At each end of a robot's vertical slide a cross member holds the shock absorber that catches the carriage, 106 J over 25 mm of stroke. From the mast's middle and the front faces of its two rail strips: the strips are 40 mm wide, centred 80 mm to either side, with M8 threads at 73 and 87 mm and a 3 mm high shoulder from 94 mm outward; the channel's web lies 12 mm behind, the M33 x 1.5 absorber's axis 15.5 mm in front, and two 10B roller chains, 20 mm wide over their pins and 15 deep, run past the upper member 35 mm to either side and 18.5 mm in front. Bellows leave 41 mm to the front and 102 mm to each side, and 120 members are needed a year.

106 J over 25 mm means 4.2 kN on average; I reckon with 5 kN. Over the 160 mm between the strips this bends the bar with 200 N m.

The profile is laser-cut from 25 mm S355 plate. In the middle it is 51 mm deep, from 1 mm off the web to 40 mm in front, because the M33 thread takes 33 mm out of it. The remaining 18 x 25 mm see about 107 MPa.

Windows of 24 x 21 mm let the chains pass with 2 to 3 mm to spare. The ends thin to 20 mm feet with two 9 mm holes each, and are stepped to clear the strips' shoulders, so that they bear on the flat faces. Both ends of the slide take the same bar. The windows of the lower one stay empty.

CAD program (CadQuery, mm):

```python
"""Stop bar."""

import math
import cadquery as cq

CLEAR = {4: 4.5, 5: 5.5, 6: 6.6, 8: 9, 10: 11, 12: 13.5, 16: 17.5}
FIT_UP = 0.5


def sin(degrees):
    return math.sin(math.radians(degrees))


CHANNEL_X = 108
RAIL_Y = 80
RAIL_W = 28
STRIP_W = 40
STRIP_T = 12
STRIP_SHOULDER = 3
SHOCK_D = 33
SHOCK_X = 135.5
STOP_BAR_T, STOP_BAR_END, STOP_BAR_FRONT, STOP_BAR_WINDOW, STOP_BAR_SCREWS = 25, (98, 20), 40, (24, 21), (-7, 7)  # the chains pass in the windows
RAIL_X = CHANNEL_X + STRIP_T
SHAFT_X = 50
CHAIN_PITCH = 15.875
SPROCKET_TEETH = 35
CHAIN_Y = 35
SPROCKET_R = CHAIN_PITCH / 2 / sin(180 / SPROCKET_TEETH)
CHAIN_OFF = SHAFT_X + SPROCKET_R - RAIL_X
CHAINS = [(0, CHAIN_Y), (0, -CHAIN_Y)]


def outline(points, t):
    """A polygon plate; a third number rounds that corner."""
    plate = cq.Workplane("XY").polyline([p[:2] for p in points]).close().extrude(t)
    for x, y, radius in (p for p in points if len(p) == 3):
        plate = plate.edges(cq.selectors.NearestToPointSelector((x, y, t / 2))).fillet(radius)
    return plate


def make_stop_bar():
    """Spans both rail strips, on which y = 0 lies, and carries a shock absorber in the middle."""
    (end, foot), belly, waist, step, over = STOP_BAR_END, 1 - STRIP_T, RAIL_Y - STRIP_W / 2 - 3, RAIL_Y + RAIL_W / 2 - FIT_UP, STRIP_SHOULDER + 1
    half = [(waist, belly, 3), (waist, 0, 2), (step, 0), (step, over), (end, over), (end, foot), (waist, foot, 3), (waist, STOP_BAR_FRONT, 6)]
    windows = (
        cq.Workplane("XY")
        .pushPoints([(y, CHAIN_OFF) for _, y in CHAINS])
        .rect(*STOP_BAR_WINDOW)
        .extrude(STOP_BAR_T)
        .edges("|Z")
        .fillet(3)
    )
    screws = (
        cq.Workplane("XZ")
        .pushPoints([(x + u, STOP_BAR_T / 2) for x in (-RAIL_Y, RAIL_Y) for u in STOP_BAR_SCREWS])
        .circle(CLEAR[8] / 2)
        .extrude(-foot)
    )
    shock = cq.Workplane("XY").center(0, SHOCK_X - RAIL_X).circle(SHOCK_D / 2).extrude(STOP_BAR_T)
    bar = outline(half + [(-p[0], *p[1:]) for p in half[::-1]], STOP_BAR_T)
    return bar.cut(windows).cut(screws).cut(shock)


result = make_stop_bar()
```
